Where a plasma cleaner's glass chamber comes out of the front panel, its rim, 166 across, stands 16.5 proud and can be knocked, and a 10 MHz field can leak between panel and door. A guard is wanted there, 300 a year, round the chamber's axis: the panel, of painted aluminium, has a 170 opening, four M3 screws stand 7 out of it at radius 89 on the diagonals, the shut door's metal face lies 17 in front, and magnet posts leave a radius of 95.6. The chamber is drawn out forward through it for cleaning, the door must never touch it, and it bears no working load.

A round guard between a round opening and a flat door is a plain ring. It is turned from heavy 6061 tube, since solid bar would lose a 170 mm core as chips, then drilled and tapped in a jig and anodised, with its earthing face left bare. That face earths nothing through paint, so the panel must be masked round its opening, 188 across, before it is painted.

Its height of 14 narrows the way out for the field from 17 to 3, and covers all but the last 2.5 of the glass. The remaining 3 keeps it clear of the door.

The bore matches the panel's 170 opening, so the rim passes with 2 all round and meets no step. Outside it is 187, which leaves 2.1 to the magnet posts. The wall is then 8.5, enough for M3 threads with 2.5 of metal inside them and 3 outside. They are 9 deep for 7 of screw, and blind, so the front face stays closed. Its front edges are chamfered by 1.

The part in FreeCAD (millimetres):

```python
"""Collar. Guards the glass between panel and door, and narrows the gap through which RF could leak."""

from math import cos, radians, sin

import FreeCAD as App
import Part
from FreeCAD import Vector

Z = Vector(0, 0, 1)
PITCH = {3: 0.5, 4: 0.7, 5: 0.8}
RING_EDGE = 1
PANEL_X = 101
DOOR_X = 118
RIM_D = 166
OPENING_D = RIM_D + 4
COLLAR_D, COLLAR_H, COLLAR_SCREW_R, COLLAR_TAPPED = 187, DOOR_X - PANEL_X - 3, 89, 9


def polar(r, angle):
    return r * cos(radians(angle)), r * sin(radians(angle))


def at_z(z, spots):
    return [Vector(x, y, z) for x, y in spots]


def drill(shape, points, way, d, depth):
    return shape.cut([Part.makeCylinder(d / 2, depth, p, way) for p in points])


def tap(shape, points, way, d, depth):
    """Blind coarse threads, drilled three pitches deeper."""
    shape = drill(shape, points, way, d, depth)
    return drill(shape, points, way, d - PITCH[d], depth + 3 * PITCH[d])


COLLAR_SCREWS = [polar(COLLAR_SCREW_R, 45 + 90 * k) for k in range(4)]


def plain_ring(outside, bore, height):
    return Part.makeCylinder(outside / 2, height).cut(Part.makeCylinder(bore / 2, height))


collar = plain_ring(COLLAR_D, OPENING_D, COLLAR_H)
top_edges = [e for e in collar.Edges if e.CenterOfMass.z > COLLAR_H - 0.01]
collar = collar.makeChamfer(RING_EDGE, top_edges)
collar = tap(collar, at_z(0, COLLAR_SCREWS), Z, 3, COLLAR_TAPPED)

result = collar
Part.show(result)
```
